Carries one end of a plotter's beam along a rail. Datum: y rearward from the beam's axis, z from the table.
- Beam, 20 square: M5 at (0, 91), 2.5 pin at (-7.75, 98.75).
- Rail, 20 square: axis z = 30, outer face 0.9 inside the plate.
- Wheels, M5 axles: (±26.5, 45.85); below, an eccentric with 7.1 spigot at (0.5, 14.15).
- NEMA 17 motor: (0, 64.5), pilot 22, M3 on 31 square.
- Belt, 6 x 1.4, passes through at (7.6, 91) and is held by its crimp, 3.8 x 8.4, which bears on the outer face.
- Motor lead, 3 thick with a 15 x 4.5 plug, passes through at (0, 99).
- Switch: M2 at y = 15.8, z = 14.15 and 20.65.
- Carriage stop: M4 screw at (8.5, 106).
- Rail stops meet its edges at y = -18 and 22, z = 30, with 25 N.
- Looms, 8 and 6 thick, are tied outside at y = 37 and 19, z = 100 and 107.

Sideways load at the beam: 15 N. Indoors; 2,000 yearly.

All the neighbours meet one plane, so a flat plate does the job: 5052-H32, 3 mm, laser-cut and anodised, with no folds to upset the wheels' alignment.

The motor's 22.4 pilot hole leaves 42 - 22.4 = 19.6 mm of width. There, 26.5 below the beam's axis, the sideways load gives 15 x 26.5 / (19.6 x 3² / 6) = 14 MPa, which is low for this alloy.

The outline widens to 65 mm at the upper axles and narrows below, where its straight edges at y = -18 and 22 meet the stops. An ear at the upper rear carries four pairs of 3.2 mm holes for cable ties. The belt has a 3 x 7 slot; a 6 x 17 window lets the lead through with its plug on.

Holes for axles, beam screw and pin are drilled in a jig after cutting, because they set how the wheels and beam line up. The M2 and M4 threads are tapped in the plate, so switch and stop need no nuts.

CAD program (build123d, mm):

```python
"""Left end plate. Its x and y here are the brief's y and z; the outer face lies on z = 0, and z points toward the beam."""

import math
from build123d import *

PROFILE = 20
VEE_W = 9.2
M3_CLEAR = 3.4
M5_CLEAR = 5.2
FOOT_H = 20
RAIL_Z = FOOT_H + PROFILE / 2
WHEEL_D = 15.2
WHEEL_CROWN = 5.8
WHEEL_PRELOAD = 0.05  # the eccentrics press the tyres into the vee
AXLE_LEVEL = PROFILE / 2 + WHEEL_D / 2 - (VEE_W - WHEEL_CROWN) / 2 - WHEEL_PRELOAD
AXLE_HOLE = 5.1
ECCENTRIC = 0.5
ECCENTRIC_HOLE = 7.2
PLATE_T = 3
MOTOR_PITCH = 31
MOTOR_PILOT = 22
PILOT_HOLE = MOTOR_PILOT + 0.4
PULLEY_LEVEL = 34.5  # from the profile's axis
BELT_BACK = 0.63
BELT_TOOTH = 0.75
BELT_LEVEL = AXLE_LEVEL - WHEEL_D / 2 - BELT_BACK / 2
BELT_MIDDLE = BELT_LEVEL - BELT_TOOTH / 2
Y_WHEEL_PITCH = 53  # a third wheel runs under the rail, on an eccentric
BEAM_Z = 91
KEY_D = 2.5
KEY_AT = 7.75
FRONT_EDGE, REAR_EDGE = -18, 22  # of an end plate, where it meets the stop screws
END_PLATE = ((-12, 119), (-12, 100), (-21, 91), (-21, 57), (-32.5, 52), (-32.5, 40), (FRONT_EDGE, 36), (FRONT_EDGE, 22), (-8, 6), (REAR_EDGE, 6), (REAR_EDGE, 36), (32.5, 40), (32.5, 52), (21, 57), (21, 91))
LEFT_TOP = ((47, 94), (47, 112), (12, 119))  # an ear for the looms' ties
END_PLATE_R = 4
BELT_SLOT = (3, 7)
LEAD_WINDOW, SLEEVE_D, LEAD_LEVEL = (6, 17), 5, 8.1  # the right motor's lead passes both end plates with its plug on
TIE_HOLE = 3.2
TIE_T = 0.8
HEAD_LOOM_Y, BASE_LOOM_Y, LOOM_TIE_ZS = 19, 37, (107, 100)  # on the left plate's outer face
BASE_LOOM_D = 8
HEAD_LOOM_D = 6
STRIKER_Y = 8.5
STRIKER_Z = 106
SWITCH_PITCH = 6.5
LEVER_X = -5.4
LEVER_Y = 5.3
LEVER_T = 0.3
LEVER_AT_STOP = 2.5
LEVER_ARM = 18  # from the Y lever's hinge to its striker
LEVER_SLOPE = math.radians(LEVER_AT_STOP)
Y_SWITCH_Y, Y_SWITCH_Z = REAR_EDGE - LEVER_Y - LEVER_ARM * math.tan(LEVER_SLOPE) - LEVER_T / 2, RAIL_Z - LEVER_ARM - LEVER_X
KEY_PLACE = (-KEY_AT, KEY_AT)  # in the beam's upper front corner


def motor_face(take_up=0):
    """Pilot and screw holes for a NEMA 17 flange, drawn out along y if the motor slides."""
    with BuildSketch() as face:
        for places, d in ((Locations((0, 0)), PILOT_HOLE), (GridLocations(MOTOR_PITCH, MOTOR_PITCH, 2, 2), M3_CLEAR)):
            with places:
                if take_up:
                    SlotCenterToCenter(2 * take_up, d, rotation=90)
                else:
                    Circle(d / 2)
    return face.sketch


def end_plate_blank(top, ties=()):
    with BuildSketch() as blank:
        Polygon(*END_PLATE, *top, align=None)
        fillet(blank.vertices(), END_PLATE_R)
        with Locations((0, RAIL_Z + PULLEY_LEVEL)):
            add(motor_face(), mode=Mode.SUBTRACT)
        with Locations((BELT_MIDDLE, BEAM_Z)):
            RectangleRounded(*BELT_SLOT, 0.4, mode=Mode.SUBTRACT)
        with Locations((0, BEAM_Z + LEAD_LEVEL - SLEEVE_D / 2)):
            RectangleRounded(*LEAD_WINDOW, 2, align=(Align.CENTER, Align.MIN), mode=Mode.SUBTRACT)
        for x, y, pitch in ties:
            with Locations((x - pitch / 2, y), (x + pitch / 2, y)):
                Circle(TIE_HOLE / 2, mode=Mode.SUBTRACT)
    return blank.sketch


LEFT_TIES = [(y, z, d + 2 * TIE_T) for y, d in ((BASE_LOOM_Y, BASE_LOOM_D), (HEAD_LOOM_Y, HEAD_LOOM_D)) for z in LOOM_TIE_ZS]
END_PLATE_AXLES = [(-Y_WHEEL_PITCH / 2, RAIL_Z + AXLE_LEVEL, AXLE_HOLE), (Y_WHEEL_PITCH / 2, RAIL_Z + AXLE_LEVEL, AXLE_HOLE), (ECCENTRIC, RAIL_Z - AXLE_LEVEL, ECCENTRIC_HOLE)]
END_PLATE_SEAT = [(0, BEAM_Z, M5_CLEAR), (KEY_PLACE[0], BEAM_Z + KEY_PLACE[1], KEY_D)]
LEFT_PLATE_THREADS = [(Y_SWITCH_Y, Y_SWITCH_Z + k * SWITCH_PITCH / 2, 2) for k in (-1, 1)] + [(STRIKER_Y, STRIKER_Z, 4)]
blank = end_plate_blank(LEFT_TOP, LEFT_TIES)
holes = END_PLATE_AXLES + END_PLATE_SEAT + LEFT_PLATE_THREADS
thickness = PLATE_T

with BuildPart() as part:
    extrude(blank, amount=thickness, dir=(0, 0, 1))
    for x, y, d in holes:
        with Locations((x, y)):
            Hole(d / 2)

result = part.part
```
